- Passes the operator's steering torque from a tiller's two side plates to the steering shaft.
- Shaft: upright, 30 mm, with a DIN 6885 key 8 × 7 × 40 mm that stands 3 mm proud on the rear side.
- Side plates: vertical, weldable steel, inner faces 60 mm apart and centred on the shaft. Their lower edges are 48 mm long and lie 6 mm above the part's underside.
- A lock nut on the shaft clamps the part downward through a 44 mm washer. The keyed length gives room for 60 mm of height.
- Torque: up to 310 N·m with the steering against its stop.
- Outdoors. One each on 150 carts a year.

60 mm square S355 bar already has the right width for the side plates and the right height for the shaft. It is sawn to 70 mm, and the plates are welded straight onto its flat sides.

The 30 mm bore leaves 15 mm of metal towards each plate. The keyway is 8 mm wide, reaches 18.3 mm from the axis and leaves 16.7 mm behind it. It runs through the full height, so it can be broached in one pass.

At 310 N·m the key pushes with about 21 kN. Its straight part is 32 mm long and 3 mm proud, so the block sees some 215 N/mm². That is acceptable for a rare push against the stop.

The part in build123d (millimetres):

```python
"""Tiller block."""

from build123d import *

def both(size, middle=0): return (middle - size, middle + size)


STEER_KEYED = 30
KEY, KEY_SEAT = (8, 7, 40), (4, 3.3)  # DIN 6885 A
TILLER_BLOCK = (70, 60, 60)


def outline(corners, plane=Plane.XY):
    """A polygon; a third number rounds that corner."""
    with BuildSketch() as sketch:
        points = [c[:2] for c in corners]
        turning = sum(a[0] * b[1] - a[1] * b[0] for a, b in zip(points, points[1:] + points[:1]))
        Polygon(*(points if turning > 0 else points[::-1]), align=None)
        for x, y, r in [c for c in corners if len(c) > 2 and c[2]]:
            fillet(sketch.vertices().sort_by_distance((x, y, 0))[0], r)
    return plane * sketch.sketch


def rectangle(xs, ys, r=0, plane=Plane.XY):
    return outline([(xs[0], ys[0], r), (xs[1], ys[0], r), (xs[1], ys[1], r), (xs[0], ys[1], r)], plane)


def holes(d, points, plane=Plane.XY, depth=None):
    with Locations(*[plane.location * Pos(*p) for p in points]):
        Hole(d / 2, depth)


def block(xs, ys, zs, r=0, mode=Mode.ADD):
    extrude(rectangle(xs, ys, r, Plane.XY.offset(zs[0])), amount=zs[1] - zs[0], dir=(0, 0, 1), mode=mode)


CUT = Mode.SUBTRACT

length, width, height = TILLER_BLOCK
with BuildPart() as p:
    block(both(length / 2), both(width / 2), (0, height))
    holes(STEER_KEYED, [(0, 0)])
    block((0, STEER_KEYED / 2 + KEY_SEAT[1]), both(KEY[0] / 2), (0, height), mode=CUT)

result = p.part
```
